Overspray must not settle on the drag chain and guideways of a robot's travel rail. Design the cover for one bay of 1,365 mm; three bays butt together, so 450 a year.

Heights are from the floor, depths from the beam's front face. The beam reaches 300 back and its top is at 600. On it lies the chain, 120 to 240 back and up to 916 high. The guideways run at heights of 245 and 440, up to 56 in front. Two ribs, 800 apart and centred in the bay, have their tops at 982.5 from 292 to 144 back, each with M6 threads 165 and 280 back. From there they fall to 934 at 96 back, where they end.

An arm from the moving carriage passes up to 114 in front at a height of 551, then rises behind the cover to 860, where it carries the chain's moving end. Hoses leave below 640. A box on the carriage passes 138 in front, between 571 and 771.

Fitters step across it, so it must not be slippery. Solvent mist, no washing down.

The cover has to shed mist at the front yet leave a gap for the carriage's arm. I bend one sheet three times: a back that laps 48 mm down behind the beam, a flat top on the ribs, a slope of about 47°, and a lip. The lip's outer face is 120 mm in front of the beam, between the arm and the passing box, and it ends at 650, above the hoses.

Aluminium 5052-H32, 3 mm thick, bends at a 4 mm inside radius and needs no paint. The flat blank is punched and embossed before bending, while the tool can still reach it. Rows of raised bars, 1.5 mm high, give grip on top, slope and lip.

But the slope can't bear a fitter, as it hangs free ahead of the ribs. 1,000 N on its lowest bars, 88 mm in front of the beam, acts 184 mm from the ribs' ends. Even if 600 mm of the sheet's length shares these 184 Nm, its section modulus is 600 x 3² / 6 = 900 mm³ and the stress 204 MPa, above the alloy's minimum yield of 160. So I have "No step" laser-engraved in the flat blank, as solvent would lift a label: twice along the slope, in letters 20 mm high between two rows of bars, and twice along the lip, 12 mm high above its bars. To step across, the fitters need a portable crossover with steps and handrails, which I ask of the booth's designer. It stands on the floor between two of the rail's feet, which leave 1,165 mm, and straddles the cover, which is 425 mm deep and 987 high with its bars: 500 mm clear between the legs, and the underside at least 1,000 mm up. As it blocks the carriage's way, it may stand there only while the robot is locked off.

Four 6.6 mm holes take the rib screws. A length of 1,363 mm leaves 2 mm between neighbours, and the cut edges are broken 0.3 mm for the fitters' hands.

The part in CadQuery (millimetres):

```python
"""Rail cover. x = 0 is the beam's front face, with minus x behind it; y is the height above the floor; z runs along the rail from the bay's middle."""

import cadquery as cq

BAY = 1365
BEAM_W = 300
RIB_PITCH = 800
RIB_SCREWS = (-280, -165)
TREAD_PITCH, TREAD_L, TREAD_W, TREAD_H = 48, 26, 5, 1.5
CLEARANCE = {3: 3.4, 4: 4.5, 5: 5.5, 6: 6.6, 8: 9, 10: 11, 12: 13.5, 16: 17.5, 20: 22}  # ISO 273 medium
EDGE_BREAK = 0.3  # on cut edges that a hand meets

LINE = ((-BEAM_W - 1.5, 552), (-BEAM_W - 1.5, 984), (-140, 984), (118.5, 710), (118.5, 650))  # the middle of the sheet, in x and y
THICKNESS, RADIUS, LENGTH = 3, 4, BAY - 2  # length along z


def row(pitch, count):
    return [(k - (count - 1) / 2) * pitch for k in range(count)]


def side(offset):
    """The corners of one side of the sheet, at an offset to the left of its middle line."""
    points = [cq.Vector(*p) for p in LINE]
    ways = [(b - a).normalized() for a, b in zip(points, points[1:])]
    lefts = [cq.Vector(-w.y, w.x) for w in (ways[0], *ways, ways[-1])]
    return [(p + (a + b) * (offset / (1 + a.dot(b)))).toTuple() for p, a, b in zip(points, lefts, lefts[1:])]


def is_rim(edge):
    """Whether an edge borders just one of the sheet's cut faces."""
    centre = edge.Center()
    at_side = abs(abs(centre.z) - LENGTH / 2) < 0.01
    at_end = any(abs(centre.y - LINE[end][1]) < 0.01 for end in (0, -1))
    return at_side != at_end


def bent():
    """A bent sheet; where a hand can reach it, its cut edges are broken."""
    outer, inner = side(THICKNESS / 2), side(-THICKNESS / 2)
    sheet = (
        cq.Workplane("XY", origin=(0, 0, -LENGTH / 2))
        .polyline([p[:2] for p in (*outer, *reversed(inner))])
        .close()
        .extrude(LENGTH)
    )
    for corners, radius in ((outer, RADIUS + THICKNESS), (inner, RADIUS)):
        bends = [sheet.edges(cq.selectors.NearestToPointSelector(p)).val() for p in corners[1:-1]]
        sheet = sheet.newObject(bends).fillet(radius)
    return sheet.newObject([edge for edge in sheet.edges().vals() if is_rim(edge)]).chamfer(EDGE_BREAK)


def treads(height):
    """Places of the raised bars, at a height over the cover's outer face: crosswise on its top and its slope, upright on its lip."""
    places = []
    for a, b, rows in zip(LINE[1:], LINE[2:], (2, 7, 1)):
        a, b = cq.Vector(*a), cq.Vector(*b)
        way = (b - a).normalized()
        face = cq.Location(cq.Plane((a + b) * 0.5, way, cq.Vector(-way.y, way.x, 0)))
        for i, u in enumerate(row(TREAD_PITCH, rows)):
            for j, v in enumerate(row(TREAD_PITCH, BAY // TREAD_PITCH)):
                angle = 45 * (-1) ** (i + j) if rows > 1 else 0
                spot = cq.Location((u + 6 * (rows == 1), v, THICKNESS / 2 + height))
                places.append(face * spot * cq.Location((0, 0, 0), (0, 0, 1), angle))
    return places


# Not modelled: "No step", laser-engraved between the slope's bars and above the lip's, as neither can bear a fitter
bar = (
    cq.Workplane("XY")
    .placeSketch(cq.Sketch().rect(TREAD_L + 2 * TREAD_H, TREAD_W + 2 * TREAD_H).vertices().fillet(2 + TREAD_H))
    .extrude(TREAD_H, taper=45)
    .val()
)
raised = cq.Workplane("XY").newObject([bar.moved(at) for at in treads(0)])
hollows = cq.Workplane("XY").newObject([bar.moved(at) for at in treads(-THICKNESS)])

cover = (
    bent()
    .copyWorkplane(cq.Workplane("ZX", origin=(0, LINE[1][1] + THICKNESS / 2, 0)))
    .pushPoints([(along, x) for x in RIB_SCREWS for along in row(RIB_PITCH, 2)])
    .hole(CLEARANCE[6], 2 * THICKNESS)
)

result = cover.union(raised).cut(hollows)
```
